Please design the forearm of a 120 kg palletizing robot. Datum: elbow axis and middle plane; x right, y forward, z up, in mm.

- Elbow: between fork ears at x ±101, on two 30211 taper bearings (55 x 100 x 22.75), cone backs at x ±82, with 70 x 100 seals outside them.
- Wrist pivot at y 1,200: the same bearings and seals, cone backs at x ±46, ears at ±65.
- Drive rod pin at y −500: 45 shank, six M8 on a 64 circle, gripping x 28 to −28.
- Two 80 mm buffers strike the underside at y −310 (at x −25, its thrust passing 282 from the elbow axis) and 335, with up to 38 kN.
- A 23 mm cable bundle comes up behind the elbow from the arm below, must flex there through 136°, and leaves on the right near y 700.

Peak elbow torque is 10,700 N m. Each waist swing also twists the forearm by about 800 N m, either way, all day. Bearings are regreased. 300 a year.

A long beam that is swung, twisted and threaded with cable suits a cored sand casting in heat-treated A356, parted in its middle plane.

The beam arches over the elbow: its floor is 44 mm above the axis there, and the cable comes up through an 80 mm slot in the hub and loops round a tube of 54 mm radius inside it. Two windows in each side wall, at y 340 and 700, hold the core. The cable leaves by the front right one.

Repeated twist sets the side walls, which must carry it round the windows. They are 18 mm thick, while roof and floor are 10 mm; I estimate about 40 MPa at the window ends, to be tested. In bending, peak torque puts 8.9 kN on the tip: 7.7 kN m on about 225 cm³ at the rear window, or 34 MPa.

Solid ribs stand inside the floor for the buffers, at y 335 and y −310, each over the middle of its own. At y −280 the rear one would miss that middle by 30 mm, and over half of the blow would fall on the bare 10 mm floor. Hub and tip are bored from both sides for cups and seals, with tapped holes for nipples and relief valves.

The part in CadQuery (millimetres):

```python
"""Forearm."""

import math
import cadquery as cq

RIGHT, LEFT, AHEAD = (cq.Vector(*v) for v in ((1, 0, 0), (-1, 0, 0), (0, 1, 0)))
PITCH = {3: 0.5, 4: 0.7, 5: 0.8, 6: 1, 8: 1.25, 10: 1.5, 12: 1.75, 16: 2, 20: 2.5, 30: 2}
LEAD_IN = 0.6  # chamfer on bores, spigots and shaft ends
SNUG = 0.04  # comes off each bearing seat, N7 to P7
DRAFT = 2


def facing(at, out, across=None):
    """The plane through at that looks along out."""
    return cq.Plane(at, across or (AHEAD if abs(out.x) > 0.9 else RIGHT), out)


def ahead(slope):
    """The way ahead, turned about x by slope."""
    return cq.Vector(0, math.cos(math.radians(slope)), math.sin(math.radians(slope)))


def ring(at, out, circle, count, phase=0):
    """Spots evenly spaced on a bolt circle."""
    angles = [math.radians(phase + 360 * k / count) for k in range(count)]
    return [facing(at, out).toWorldCoords((circle / 2 * math.cos(a), circle / 2 * math.sin(a))) for a in angles]


def holes(outline, spots, out):
    """The metal that holes take away; outline: half the section of one, as radius and height over its face."""
    hole = cq.Workplane("XZ").polyline(outline).close().revolve(360, (0, 0, 0), (0, 1, 0)).val()
    return cq.Compound.makeCompound([hole.moved(facing(at, out).location) for at in spots])


def tap(spots, out, d, depth, drilled=0):
    """Tapped holes, drilled three pitches deeper, or on as a grease way."""
    pilot = (d - PITCH[d]) / 2
    drilled = drilled or depth + 3 * PITCH[d]
    tip = drilled + pilot * math.tan(math.radians(90 - 140 / 2))
    return holes([(0, 0), (d / 2, 0), (d / 2, -depth), (pilot, -depth), (pilot, -drilled), (0, -tip)], spots, out)


def seat(at, out, steps):
    """A stepped bore with a lead-in: (diameter, depth) from the face inward."""
    points, top = [(0, 0), (steps[0][0] / 2 + LEAD_IN, 0)], LEAD_IN
    for d, depth in steps:
        points, top = points + [(d / 2, -top), (d / 2, -depth)], depth
    return holes(points + [(0, -top)], [at], out)


FOREARM = 1200
CRANK = 500
LARGE_TAPER_OD, LARGE_TAPER_WIDE = 100, 22.75  # ISO 355 30211
SMALL_SEAL_BORE = 45
LARGE_SEAL_OD = 100
GRIP = 56
PIN_CIRCLE = 64
CONE_IN = 14  # from a hub's face to the back of its cone
HUB_BORE = 88
HUB_FACE = 96
TIP_FACE = 60


def hub_seat(at, out, half):
    return seat(at, out, [(LARGE_TAPER_OD - SNUG, CONE_IN + LARGE_TAPER_WIDE), (HUB_BORE, half + 1)])


def relief_spots(faces, vent, r):
    """faces: the middle of each sealed end of a hub, and the way it looks."""
    return [at - out * (CONE_IN + 0.4) + vent * r for at, out in faces]


def hub_reliefs(spots, vent, r):
    return tap(spots, vent, 8, 10, r - LARGE_SEAL_OD / 2 + 2)


FOREARM_ROWS = [(-CRANK, -48, 50, 24), (-440, -36, 88, 26), (-360, 2, 138, 43), (-260, 36, 184, 67), (-150, 47, 204, 83), (0, 44, 200, 88),
                (200, 38, 184, 84), (500, 14, 150, 74), (800, -22, 110, 65), (1050, -56, 80, 59), (FOREARM, -68, 68, 55)]
FOREARM_EDGE, FOREARM_WALL, FOREARM_HOLLOW = 20, 10, (-400, 1132)  # roof, floor and hollow
FOREARM_SIDE = 18  # the side walls carry the twist of each waist swing round their windows
HUB_R, HUB_TUBE_R, HUB_ROOM, TAIL_R, TIP_R = 100, 54, 104, 58, 76
HUB_WINDOW, HUB_WINDOW_ARC, LOOP_WAY = 80, (148, 320), (-215, -20)  # the slot runs on into the floor, where the harness loop swells as the elbow opens
SIDE_WINDOW, SIDE_WINDOWS, SIDE_SLOPE = (175, 65), [(340, 99), (700, 57)], -7
FOREARM_CLIPS = [cq.Vector(68, 900, 12), cq.Vector(64, 1020, -4)]
LUG_T = 24
FOREARM_LUGS = [cq.Vector(LUG_T / 2, 285, 102), cq.Vector(LUG_T / 2, 645, 80)]  # under the roof, for a clip behind each side window
HUB_NIPPLE = ahead(-25)
HUB_RELIEF_R, TIP_RELIEF_R = HUB_R - 2.7, TIP_R - 1.4
HUB_RELIEFS = relief_spots([(side * HUB_FACE, side) for side in (RIGHT, LEFT)], HUB_NIPPLE, HUB_RELIEF_R)
TIP_RELIEFS = relief_spots([(side * TIP_FACE + AHEAD * FOREARM, side) for side in (RIGHT, LEFT)], AHEAD, TIP_RELIEF_R)
STRIKE_RIBS = [(-310, 20), (335, 28)]  # inside the floor, over the middles of the lower arm's buffers
TAIL = (GRIP / 2, -CRANK, 0)
FOREARM_CUTS = {"right hub": hub_seat(RIGHT * HUB_FACE, RIGHT, HUB_FACE), "left hub": hub_seat(LEFT * HUB_FACE, LEFT, HUB_FACE),
                "right tip": hub_seat((TIP_FACE, FOREARM, 0), RIGHT, TIP_FACE), "left tip": hub_seat((-TIP_FACE, FOREARM, 0), LEFT, TIP_FACE),
                "hub grease": tap([HUB_NIPPLE * HUB_R], HUB_NIPPLE, 8, 10, 58), "tip grease": tap([AHEAD * (FOREARM + TIP_R)], AHEAD, 8, 10, 34),
                "hub reliefs": hub_reliefs(HUB_RELIEFS, HUB_NIPPLE, HUB_RELIEF_R),
                "tip reliefs": hub_reliefs(TIP_RELIEFS, AHEAD, TIP_RELIEF_R),
                "clips": tap(FOREARM_CLIPS, RIGHT, 8, 19, FOREARM_SIDE + 10), "lugs": tap(FOREARM_LUGS, RIGHT, 8, LUG_T + 3),
                "tail": seat(TAIL, RIGHT, [(SMALL_SEAL_BORE, GRIP + 1)]), "tail screws": tap(ring(TAIL, RIGHT, PIN_CIRCLE, 6), RIGHT, 8, 20)}


def belt(circles, x):
    """The smooth outline at x that runs anticlockwise round circles (y, z, radius)."""
    spans = []
    for (ua, va, ra), (ub, vb, rb) in zip(circles, [*circles[1:], circles[0]]):
        turn = math.atan2(vb - va, ub - ua) - math.acos((ra - rb) / math.hypot(ub - ua, vb - va))
        u, v = math.cos(turn), math.sin(turn)
        spans.append(((ua + u * ra, va + v * ra), (ub + u * rb, vb + v * rb)))
    outline = cq.Workplane("YZ", origin=(x, 0, 0)).moveTo(*spans[0][0])
    for (_, b), (c, _) in zip(spans, [*spans[1:], spans[0]]):
        outline = outline.lineTo(*b).tangentArcPoint(c, relative=False)
    return outline.close().val()


def bars(spots, d, start, end):
    """Round bars along x through spots (y, z)."""
    return cq.Workplane("YZ", origin=(start, 0, 0)).pushPoints(spots).circle(d / 2).extrude(end - start)


def drafted(circles, half, edge, draft=DRAFT):
    """A boss or web that narrows from the parting at x = 0 to each of its ends."""
    sections = []
    for x in (-half, 0, half):
        shrunk = [(y, z, r - abs(x) * math.tan(math.radians(draft))) for y, z, r in circles]
        if len(circles) > 1:
            sections.append(belt(shrunk, x))
        else:
            y, z, r = shrunk[0]
            sections.append(cq.Wire.makeCircle(r, cq.Vector(x, y, z), RIGHT))
    boss = cq.Workplane(obj=cq.Solid.makeLoft(sections, True))
    return boss.faces("<X or >X").edges().fillet(edge)


def row_at(rows, s):
    """The sizes at s, on curves through the rows that never overshoot them."""
    rates = [[(v - u) / (b[0] - a[0]) for u, v in zip(a, b)] for a, b in zip(rows, rows[1:])]
    slopes = [rates[0], *([2 * p * q / (p + q) if p * q > 0 else 0 for p, q in zip(a, b)] for a, b in zip(rates, rates[1:])), rates[-1]]
    k = max(i for i in range(len(rates)) if i == 0 or rows[i][0] <= s)
    h = rows[k + 1][0] - rows[k][0]
    t = (s - rows[k][0]) / h
    return [(1 + 2 * t) * (1 - t) ** 2 * a + t * (1 - t) ** 2 * h * p + t * t * (3 - 2 * t) * b + t * t * (t - 1) * h * q for a, b, p, q in zip(rows[k], rows[k + 1], slopes[k], slopes[k + 1])][1:]


def box_section(y, low, high, half, edge, wall=0):
    """A rounded box from low to high along the parting, which leans in to each side of it."""
    low, high, half = low + wall, high - wall, half - wall
    lean = half * math.tan(math.radians(DRAFT))
    corners = [(low, 0), (low + lean, -half), (high - lean, -half), (high, 0), (high - lean, half), (low + lean, half)]
    section = cq.Wire.makePolygon([cq.Vector(x, y, z) for z, x in corners], close=True)
    return section.fillet2D(edge - wall, [v for v in section.Vertices() if abs(v.X) > 1])


def flowing(rows, edge, span, wall=0):
    """A smooth link through its rows, or with wall the room inside it."""
    count = round((span[1] - span[0]) / 55)
    stations = [span[0] + (span[1] - span[0]) * k / count for k in range(count + 1)]
    return cq.Workplane(obj=cq.Solid.makeLoft([box_section(s, *row_at(rows, s), edge, wall) for s in stations]))


def pads(spots, out, d, deep, draft=DRAFT):
    """Cast bosses under the faces of a feature."""
    foot = d / 2 + deep * math.tan(math.radians(draft))
    return cq.Compound.makeCompound([cq.Solid.makeCone(foot, d / 2, deep, at - out * deep, out) for at in spots])


def forearm_skin():
    return (
        flowing(FOREARM_ROWS, FOREARM_EDGE, (-CRANK, FOREARM))
        .union(drafted([(0, 0, HUB_R)], HUB_FACE, 4))
        .union(drafted([(-CRANK, 0, TAIL_R)], GRIP / 2, 1.5))
        .union(drafted([(FOREARM, 0, TIP_R)], TIP_FACE, 2))
        .union(pads(FOREARM_CLIPS, RIGHT, 26, 10))
    )


def hub_window(reach):
    """The slot in the hub by which the harness comes up from the lower arm."""
    start, end = HUB_WINDOW_ARC
    return (
        cq.Workplane("XY")
        .moveTo(0, (74 + reach) / 2)
        .rect(HUB_WINDOW, reach - 74)
        .revolve(end - start, (0, 0, 0), (1, 0, 0))
        .edges("%LINE and (<X or >X)")
        .fillet(36)
        .rotate((0, 0, 0), (1, 0, 0), start)
    )


def side_window(y, z):
    outline = cq.Sketch().rect(*SIDE_WINDOW).vertices().fillet(SIDE_WINDOW[1] / 2 - 1)
    return (
        cq.Workplane(facing((0, y, z), RIGHT, ahead(SIDE_SLOPE)))
        .placeSketch(outline)
        .extrude(HUB_FACE + 15, taper=DRAFT)
        .mirror("YZ", union=True)
    )


def forearm_hollow():
    """The room between roof, floor and the thicker side walls."""
    rows = [(y, low, high, half + FOREARM_WALL - FOREARM_SIDE) for y, low, high, half in FOREARM_ROWS]
    return flowing(rows, FOREARM_EDGE, FOREARM_HOLLOW, FOREARM_WALL)


def forearm_room():
    hub_half = HUB_FACE - FOREARM_SIDE - 10
    loop_way = (
        cq.Workplane("XY", origin=(0, sum(LOOP_WAY) / 2, 10))
        .rect(HUB_WINDOW + 2, LOOP_WAY[1] - LOOP_WAY[0])
        .extrude(70)
        .edges("|Z")
        .fillet(36)
    )
    room = (
        forearm_hollow()
        .union(bars([(0, 0)], 2 * (HUB_R - FOREARM_WALL - 2), -hub_half, hub_half))
        .union(hub_window(HUB_R + 4))
        .union(loop_way)
        .cut(bars([(0, 0)], 2 * HUB_TUBE_R, -HUB_FACE, HUB_FACE))
    )
    for side in (1, -1):  # metal round the bearing seats
        room = room.cut(bars([(0, 0)], LARGE_TAPER_OD + 36, side * HUB_ROOM / 2, side * (HUB_ROOM / 2 + HUB_FACE)))
    room = (
        room.cut(bars(STRIKE_RIBS, 56, -HUB_FACE, HUB_FACE))
        .cut(pads([HUB_NIPPLE * HUB_R], HUB_NIPPLE, 20, 52))
        .cut(pads(HUB_RELIEFS, HUB_NIPPLE, 20, 34))
    )
    for y, z in SIDE_WINDOWS:
        room = room.union(side_window(y, z))
    for at in FOREARM_LUGS:
        room = room.cut(drafted([(at.y, at.z, 14), (at.y, at.z + 90, 26)], LUG_T / 2, 2))
    return room


arm = forearm_skin().cut(forearm_room())
for feature in FOREARM_CUTS.values():
    arm = arm.cut(feature)

result = arm
```
